This is the cover of a hand-sized control unit with a colour screen, a joystick and two keys. The screen must be readable through it.

Datum: the unit's centre, x to the robot's left, y to the rear. The unit is a stadium of 85 x 43 mm.

- The cover rests on a rim 2 mm wide, 2.5 mm above the circuit board.
- M2 screws at (36.9, 9.9), (25.5, -18.1), (-23.0, 18.6) and (-34.0, -13.5).
- Screen: 26.2 x 27.6 mm at (0, -1.6), 1.55 mm high.
- Joystick: body 10 mm square at (-27, 1), 3.5 mm high with a stem above.
- Keys: 6 mm square at (28, 7.5) and (25.7, -5.5), up to 3.9 mm high with a plunger above.
- Microphone at (21.5, 18).

A child may lean on the middle with 50 N, and the screen must not be touched. Volume is 4,000 a year; tooling money is short.

A flat, see-through cover at this volume suits smoked acrylic sheet cut by laser, with no tool to pay for.

The load sets the thickness. The plate spans 39 mm between its rims, and 2 mm sheet sags about 0.18 x 50 x 39² / (3,000 x 2³) = 0.57 mm. The screen lies 0.95 mm below. At 1.5 mm the sag would be 1.4 mm, and the plate would press on the glass.

Joystick and keys stand higher than the plate's underside, so each gets a window: 11.5 mm square for the joystick and 7.2 mm for the keys. That leaves 0.75 and 0.6 mm round the bodies. Window corners have a 0.4 mm radius, since acrylic cracks from sharp ones.

The screen needs no opening, which keeps the loaded middle whole. A 1.5 mm hole lets sound reach the microphone, and four 2.2 mm holes pass the screws.

The part in build123d (millimetres):

```python
"""Top plate."""

import math
from build123d import *

M2_HOLE = 2.2
CASE_L = 85
CASE_W = 43
COVER_T = 2
END_X = (CASE_L - CASE_W) / 2
SCREW_R = 18.7
CASE_SCREWS = [(side * END_X + SCREW_R * math.cos(math.radians(a)), SCREW_R * math.sin(math.radians(a))) for side, a in ((1, 32), (1, -76), (-1, 96), (-1, 226))]
STICK_AT = (-27, 1)
STICK_WINDOW = 11.5
BUTTONS_AT = [(28, 7.5), (25.7, -5.5)]
BUTTON_WINDOW = 7.2
MIC_AT, MIC_HOLE = (21.5, 18), 1.5


def case_outline():
    with BuildSketch() as outline:
        SlotOverall(CASE_L, CASE_W)
    return outline.sketch


with BuildPart() as plate:
    with BuildSketch():
        add(case_outline())
        with Locations(STICK_AT):
            RectangleRounded(STICK_WINDOW, STICK_WINDOW, 0.4, mode=Mode.SUBTRACT)
        with Locations(*BUTTONS_AT):
            RectangleRounded(BUTTON_WINDOW, BUTTON_WINDOW, 0.4, mode=Mode.SUBTRACT)
        with Locations(MIC_AT):
            Circle(MIC_HOLE / 2, mode=Mode.SUBTRACT)
    extrude(amount=COVER_T)
    with Locations(*CASE_SCREWS):
        Hole(M2_HOLE / 2)

result = plate.part
```
